- When a racing quadcopter lands on its back, this piece must touch the ground first and protect the antenna.
- It stands on a roof plate 1.5 mm thick. Origin at the frame's centre, x aft.
- Two M3 button-head screws, heads 5.7 mm across, hold it at (-25, ±12.5) mm and run on into posts below.
- The roof also has a slot at (-11.2, 0), 8 mm long fore and aft and 3.2 mm wide. Up to 4 mm below the roof is free there.
- The antenna's top is 19 mm above the roof, 32 mm behind the centre. The fin must still touch first when the craft lands 10 degrees tail-low.
- Knock: 20 N at the tip, from the front, rear or side.
- Replaceable with a hex key. 300 a year, without moulds; the shop has no rubbery plastics.

Tail-low by 10 degrees, the antenna gains about 8 mm on a fin tip 43 mm ahead of it, so the fin needs at least 27 mm. I make it 30 mm, in PA12, the toughest plastic that the shop prints. It is printed upright so that the feet are flat and the stem is round.

A 20 N knock at that height is 0.6 N m. Pushed forward, the fin would lever up its two feet, since both are at the front. The slot gives a third hold: a toggle on a 2.8 mm stem drops through it and locks with a quarter turn, before the screws go in. It stands 16.7 mm behind the feet's front edge, so it takes 36 N, or 6 MPa in the stem. Its bar clears the underside by 0.3 mm, so that it still turns when the print or sheet is a little off.

The blade is an arrowhead, hollow in front, whose ridges spread toward the screws. A haunch runs from each 3 mm foot into it, rising from 2.7 to 5 mm.

CAD program (FreeCAD, mm):

```python
"""Fin."""

import math

import FreeCAD as App
import Part
from FreeCAD import Vector

LEAD_IN = 0.3
PRINT_CLEAR, HEAD_ROOM_D = 3.4, 6.2  # for an M3 shank and its head in a print
POST_X, POST_Y = 25, 12.5
TOP_T = 1.5
POST_L = 27
POSTS = [(x, y) for x in (-POST_X, POST_X) for y in (-POST_Y, POST_Y)]
FRONT_POSTS = POSTS[:2]
FOOT_H, FOOT_D, FOOT_EDGE_R = 3, 6.6, 0.4
FIN_TAIL_X, FIN_EDGE_R = -9.9, 0.5
FIN_WAIST = 0.4  # the flank is halfway down to the tail's width at this share of the chord
HAUNCH_ROWS = [(0, -3.1, 3.1, 2.7, 0.5), (3, -3.1, 2.7, 3.1, 0.7), (6, -2.9, 1.9, 3.9, 1.4), (9, -2.7, 1.2, 4.6, 1.6), (13, -2.2, 0.3, 5, 1.1)]
HAUNCH_ANGLE = -42
FIN_ROWS = [(0, -15.2, -24.2, 8.4, 12.2, 2.6), (4, -15.2, -21.8, 6.1, 9.8, 2.1), (8, -15.2, -19.7, 4.3, 7.7, 1.9), (13, -15.1, -18.1, 3, 6, 1.8),
            (19, -15, -16.9, 2.1, 4.7, 1.7), (25, -14.9, -15.9, 1.3, 3.4, 1.6), (30.2, -14.7, -15, 0.6, 2, 1.5)]
FIN_SIDE = [(-30, 0, 0), (-14.8, 29.8, 2.5), (-9.7, 30.1, 1), (-9.7, 0, 0)]  # rounds the tip
TOGGLE_X, TOGGLE_STEM_D, TOGGLE_PLAY = -11.6, 2.8, 0.3
TOGGLE_L, TOGGLE_W, TOGGLE_H, TOGGLE_R = 6.6, 2.9, 2.6, 0.9
XZ = App.Rotation(Vector(1, 0, 0), 90)
YZ = App.Rotation(Vector(1, 1, 1), 120)


def outline(corners, placement):
    """A polygon whose corners (x, y, radius) are rounded."""
    points = [placement.multVec(Vector(x, y, 0)) for x, y, _ in corners]
    bends = []
    for i, corner in enumerate(points):
        radius = corners[i][2]
        back = (points[i - 1] - corner).normalize()
        ahead = (points[(i + 1) % len(points)] - corner).normalize()
        half_angle = back.getAngle(ahead) / 2
        reach = radius / math.tan(half_angle)
        middle = corner + (back + ahead).normalize() * (radius / math.sin(half_angle) - radius)
        bends.append((corner + back * reach, middle, corner + ahead * reach))
    edges = []
    for i, (start, middle, end) in enumerate(bends):
        if corners[i][2]:
            edges.append(Part.Arc(start, middle, end).toShape())
        edges.append(Part.LineSegment(end, bends[(i + 1) % len(bends)][0]).toShape())
    return Part.Wire(edges)


def both_sides(half):
    """Corners at +y, and their mirror images."""
    return half + [(x, -y, r) for x, y, r in reversed(half) if y]


def lead_ins(points, hole_d, z, way):
    """Countersinks for holes in the face at z, which looks up (1) or down (-1)."""
    return [Part.makeCone(hole_d / 2 + LEAD_IN, hole_d / 2 - LEAD_IN, 2 * LEAD_IN, Vector(x, y, z), Vector(0, 0, -way)) for x, y in points]


def fin_section(z, hollow, ridge, inner, outer, tail):
    """An arrowhead, hollow in front, whose two ridges run down to the front screws."""
    flank = (ridge + FIN_WAIST * (FIN_TAIL_X - ridge), (outer + tail) / 2, 3 * outer)
    corners = both_sides([(hollow, 0, inner / 2), (ridge, inner, FIN_EDGE_R), (ridge, outer, FIN_EDGE_R), flank, (FIN_TAIL_X, tail, FIN_EDGE_R)])
    return outline(corners, App.Placement(Vector(0, 0, z), App.Rotation()))


def loft(sections):
    """A smooth solid through the sections."""
    return Part.makeLoft(sections, True, False, False, 8)


def foot(post, angle):
    """The place of a haunch that starts at a post."""
    return App.Placement(Vector(*post, 0), App.Rotation(Vector(0, 0, 1), angle))


fin = loft([fin_section(*row) for row in FIN_ROWS])
side = Part.Face(outline(FIN_SIDE, App.Placement(Vector(0, -2 * POST_Y, 0), XZ)))
fin = fin.common(side.extrude(Vector(0, 4 * POST_Y, 0)))

haunch = Part.makeCylinder(FOOT_D / 2, FOOT_H)
haunch = haunch.makeFillet(FOOT_EDGE_R, [e for e in haunch.Edges if e.CenterOfMass.z > FOOT_H - 0.01])
haunch = haunch.fuse(loft([outline([(inner, 0, 0), (outer, 0, 0), (outer, top, r), (inner, top, r)], App.Placement(Vector(at, 0, 0), YZ))
                           for at, inner, outer, top, r in HAUNCH_ROWS])).removeSplitter()
mirrored = haunch.mirror(Vector(0, 0, 0), Vector(0, 1, 0))
haunches = [mirrored.transformed(foot(FRONT_POSTS[0], -HAUNCH_ANGLE).toMatrix()),
            haunch.transformed(foot(FRONT_POSTS[1], HAUNCH_ANGLE).toMatrix())]
fin = fin.multiFuse(haunches).removeSplitter()

for x, y in FRONT_POSTS:
    fin = fin.cut(Part.makeCylinder(HEAD_ROOM_D / 2, POST_L, Vector(x, y, FOOT_H)))
    fin = fin.cut(Part.makeCylinder(PRINT_CLEAR / 2, 2 * FOOT_H, Vector(x, y, -FOOT_H / 2)))
for cone in lead_ins(FRONT_POSTS, PRINT_CLEAR, FOOT_H, 1):
    fin = fin.cut(cone)

# Toggle
toggle = Part.makeBox(TOGGLE_W, TOGGLE_L, TOGGLE_H, Vector(TOGGLE_X - TOGGLE_W / 2, -TOGGLE_L / 2, -TOP_T - TOGGLE_PLAY - TOGGLE_H))
toggle = toggle.makeFillet(TOGGLE_R, [e for e in toggle.Edges if e.BoundBox.ZLength > TOGGLE_H / 2])
toggle = toggle.makeChamfer(LEAD_IN, [e for e in toggle.Edges if e.BoundBox.ZLength < TOGGLE_H / 2])
stem = Part.makeCylinder(TOGGLE_STEM_D / 2, TOP_T + TOGGLE_H, Vector(TOGGLE_X, 0, -TOP_T - TOGGLE_H / 2))
fin = fin.fuse(toggle.fuse(stem)).removeSplitter()

result = fin
Part.show(result)
```
